The deck plate of our load carrier is 2.5 mm aluminium, with a large service opening in the middle. Its edge sags under load and would open the hatch's seal. Put a stiffener under the plate along each side of the rearmost bay.

From the deck's centre line, the opening's edge is at 222 mm. A row of rivet nuts at 238 mm swells to about 9 mm in diameter below the plate. Lengthwise, the stiffener is welded between the stern edge member and the first cross beam, whose facing sides are 342 mm apart; both are 20 mm high, and nothing may hang below them. In the worst case the whole 175 kg payload stands on this bay, half on each side. Damp below, 60 pieces a year.

Half the payload is 860 N, and at mid-span over 342 mm it bends the stiffener with 74 N m. A 20 × 20 × 2 mm box section, less its rounded corners and the vent hole at mid-span, has a modulus of about 620 mm³, so the stress is about 120 MPa, half of what 6061-T6 bears away from the welds. It sags 1.4 mm even without help from the plate. A flat bar on edge would be as stiff, but would twist under a load beside it.

Twenty millimetres is also the height of its neighbours, so plate and undersides line up. The tube is sawn square to 342 mm and welded at both ends and to the plate. At 20 mm wide it fits beside the rivet nuts with its middle 254 mm out, 1.5 mm clear of them.

Welding closes the ends, and hot air would blow through the last bead. A 4 mm vent in the lower wall lets it out, and later drains the tube.

CAD program (CadQuery, mm):

```python
"""Stern carling. Its length lies along x, from the tube's own middle and not the deck's centre line; z is up, toward the plate."""

import cadquery as cq

SIDES = (1, -1)
BULKHEAD_Y = (200, 650)
VENT_HOLE = 4
DECK_X = 530
DECK_SIDE = [(461, -1052), (DECK_X, -974), (DECK_X, 938), (324, 1042)]
DECK = DECK_SIDE + [(-x, y) for x, y in DECK_SIDE[::-1]]
BAR = 20
BEAM = (40, 20, 2)
BEAM_R = 3
BEAM_Y = sorted(e * (y + BEAM[0] / 2) for e in SIDES for y in BULKHEAD_Y)
CARLING = (20, 20, 2)
MAT_PITCH = 442
MAT_Y = [DECK[0][1] + k * MAT_PITCH for k in range(5)] + [DECK[3][1]]


def box_tube(length, width, height, wall, radius):
    outer = cq.Workplane("XY").box(length, width, height).edges("|X").fillet(radius)
    inner = (
        cq.Workplane("XY")
        .box(length, width - 2 * wall, height - 2 * wall)
        .edges("|X")
        .fillet(radius - wall)
    )
    return outer.cut(inner)


def bays(stern, bow):
    """Where each bay of the deck starts and ends, between its beams."""
    ends = [stern, *[y + k * BEAM[0] / 2 for y in BEAM_Y for k in (-1, 1)], bow]
    return list(zip(ends[::2], ends[1::2]))


CARLINGS = list(zip(("Stern carling", "Bay carling", "Middle carling", "Bay carling", "Bow carling"), bays(MAT_Y[0] + BAR, MAT_Y[-1] - BAR)))
CARLING_LENGTHS = {piece: end - start for piece, (start, end) in CARLINGS}
piece = "Stern carling"

tube = box_tube(CARLING_LENGTHS[piece], *CARLING, BEAM_R)
vent = cq.Workplane("XY").circle(VENT_HOLE / 2).extrude(-CARLING[1])

result = tube.cut(vent)
```
